Rain must stay out of an unmanned aeroplane's electronics bay, which closes with a lift-off hatch. One seal runs along each side, from the nose tip back to the hatch's end, 908 mm behind it.

- The hatch's outer half width at the seam is 54, 82, 112, 132, 146, 151 and 151 mm, at 42, 92, 172, 272, 422, 622 and 822 mm from the nose tip. Its wall is 1.8 mm thick.
- The seal stands on a level ledge, 8 mm wide, that follows the inside of this wall 6.2 mm above the seam. At the nose the ledge stops 4.5 mm short of the centreline on each side, which leaves a 9 mm gap, open from 1 mm below the seam up.
- Cross frames leave 4.1 mm of height above the ledge, and a screw's lug near the hatch's end leaves 3.8 mm.
- The hatch comes down 14 mm ahead of its place and slides aft. Two small screws hold it, so it cannot press hard.
- Petrol may be spilt nearby.
- 80 a year.

The hatch's wall closes past the ledge rather than down on it, so the seal has to work sideways. Along the sides I let it stand about 1 mm into the wall's place. With a 4 mm wide strip that is roughly a quarter of its width, which soft foam gives without much force on the hatch. At the nose tip its upper edge stands in as far, because the outline is moved 1.2 mm forward as well as 1.2 mm sideways. With half of that forward, it would stand in by only 0.5 mm, an eighth of its width, and a small error in cutting or bonding would open it there. On the slant between, the strip comes out up to 5.7 mm wide and stands in by up to 1.6 mm, still little more than a quarter.

Closed-cell nitrile foam neither soaks up water nor swells much in petrol. It is cut from 4 mm sheet, which just passes under the frames; the screw's lug nips it by 0.2 mm, which the foam takes.

Each side is cut in one piece to the curve of the shell. A straight cord bent round the nose would pucker there and leave gaps. Because the ledge is level, the curve is flat and comes straight out of sheet. It is also the same top and bottom, so one shape turned over serves the other side, and the two meet on the centreline at the nose.

That joint lies over the gap in the ledge, and rain that comes through the seam there gets in below the seals. I therefore ask the ledge's designer for a filler block 9 mm wide, 7.2 mm high and 8 mm from front to back, bonded into the gap flush with the ledge's top and front. The seals run on over it to the centreline, so they go on only once it is in, and their ends are bonded to it and to each other.

The model, in build123d:

```python
"""Hatch seal, port side. The pod is the aeroplane's body, and the hatch is part of its upper half.

x runs to port from the centreline and y aft, with the nose tip at y = -972. The seal lies on z = 0, the ledge's top; the pod's sections count z from the seam.
"""

import functools
import math
from bisect import bisect
from build123d import *

BOND = 0.12
POD_SKIN = 1.8
POD_FULL = (2.4, 2.5)
POD_DRAFT = 0.03
POD_ROWS = [(-972, 0, 0, 0), (-960, 27, 22, 36), (-930, 54, 40, 68), (-880, 82, 54, 100), (-800, 112, 69, 131), (-700, 132, 79, 154),
            (-550, 146, 86, 172), (-350, 151, 91, 181), (-150, 151, 97, 187), (100, 150, 100, 186), (300, 145, 95, 175), (433, 134, 60, 166)]
NOSE_Y, POD_END, HATCH_Y = POD_ROWS[0][0], POD_ROWS[-1][0], -64
SILL_TOP = 6.2
SEAL = (4, 4)
SEAL_SQUEEZE = 1.2  # how far the outline is moved into the wall, sideways and forward alike
CUT = Mode.SUBTRACT


def sin(degrees):
    return math.sin(math.radians(degrees))


def cos(degrees):
    return math.cos(math.radians(degrees))


def curve(points):
    return Edge.make_spline([Vector(p) for p in points], parameters=list(range(len(points))))


def closed(*runs):
    """A closed outline: each run of points is a smooth curve or a line, and straight lines join the runs."""
    edges = []
    for run, following in zip(runs, runs[1:] + runs[:1]):
        if len(run) > 1:
            edges.append(curve(run) if len(run) > 2 else Edge.make_line(*run))
        if (Vector(run[-1]) - Vector(following[0])).length > 1e-6:
            edges.append(Edge.make_line(run[-1], following[0]))
    return Wire(edges)


def face(*runs):
    """The face inside a closed outline on the XY plane, looking up."""
    made = Face(closed(*runs))
    return made if made.normal_at().Z > 0 else -made


def polygon(points):
    return face(*[[p] for p in points])


def between(xs, values, x):
    """The value at x on a smooth curve through the given ones that never overshoots them."""
    steps = [b - a for a, b in zip(xs, xs[1:])]
    rates = [(b - a) / h for a, b, h in zip(values, values[1:], steps)]
    slopes = [rates[0], *(2 * p * q / (p + q) if p * q > 0 else 0 for p, q in zip(rates, rates[1:])), rates[-1]]
    k = min(max(bisect(xs, x) - 1, 0), len(steps) - 1)
    t, h = (x - xs[k]) / steps[k], steps[k]
    return (1 + 2 * t) * (1 - t) ** 2 * values[k] + t * (1 - t) ** 2 * h * slopes[k] + t * t * (3 - 2 * t) * values[k + 1] + t * t * (t - 1) * h * slopes[k + 1]


def spaced(start, end, count):
    return [start + (end - start) * k / (count - 1) for k in range(count)]


def windows(points, width, height, radius=0.0):
    """Rectangular openings in the current sketch."""
    with Locations(*points):
        RectangleRounded(width, height, radius, mode=CUT) if radius else Rectangle(width, height, mode=CUT)


POD_RUN = [math.sqrt(row[0] - NOSE_Y) for row in POD_ROWS]


def pod_sizes(y, inset=0.0):
    """Half width, height and depth at y, inset under the surface."""
    size = lambda k, y: between(POD_RUN, [row[k] for row in POD_ROWS], math.sqrt(max(y - NOSE_Y, 0)))
    return [min(size(k, y - inset * sin(a)) - inset * cos(a) for a in (range(-35, 91, 5) if inset else [0])) for k in (1, 2, 3)]


def pod_point(sizes, side, angle):
    """The point (x, z) at that angle from port on the upper (1) or lower (-1) half of a section."""
    n, high = (POD_FULL[0], sizes[1]) if side > 0 else (POD_FULL[1], sizes[2])
    grow = (abs(cos(angle)) ** n + abs(sin(angle)) ** n) ** (-1 / n)
    return (sizes[0] - POD_DRAFT * high * abs(sin(angle)) * grow) * cos(angle) * grow, side * high * sin(angle) * grow


def pod_arc(sizes, side):
    return [pod_point(sizes, side, a) for a in spaced(0, 180, 25)]


@functools.cache
def pod_body(side, inset=0.0):
    """The upper (1) or lower (-1) half of the pod; it reaches past the seam and the pod's rear end."""
    wires = []
    for run in [u * u for u in spaced(0.7, 20, 20)] + spaced(440, POD_END + 12 - NOSE_Y, 25):
        y = NOSE_Y + run + inset * max(1 - run / 400, 0)
        arc = [(x, y, z) for x, z in pod_arc(pod_sizes(y, inset), side)]
        past = -side * (5 + inset)
        wires.append(closed(arc, [(arc[-1][0], y, past), (arc[0][0], y, past)]))
    return Solid.make_loft(wires)


def pod_section(side, plane, xs, ys, gap=BOND):
    """The room inside one half of the pod, in the coordinates of a plane and between limits on it."""
    window = plane.location * polygon([(xs[0], ys[0]), (xs[1], ys[0]), (xs[1], ys[1]), (xs[0], ys[1])])
    found = (plane.location.inverse() * (pod_body(side, POD_SKIN + gap) & window)).face()
    return found if found.normal_at().Z > 0 else -found


def rim_band(z, width, first_x, end, out=0.0):
    """Adds a band along the inside of the pod's port side at height z to the current sketch."""
    room = Pos(out, -out) * pod_section(1, Plane.XY.offset(z), (-200, 200), (NOSE_Y - 1, end))
    add(room)
    add(Pos(-width, width) * room, mode=CUT)
    windows([(first_x - 200, 0)], 400, -4 * NOSE_Y)


with BuildPart() as seal:
    with BuildSketch():
        rim_band(SILL_TOP + SEAL[1], SEAL[0], 0, HATCH_Y, SEAL_SQUEEZE)
    extrude(amount=SEAL[1])

result = seal.part
```
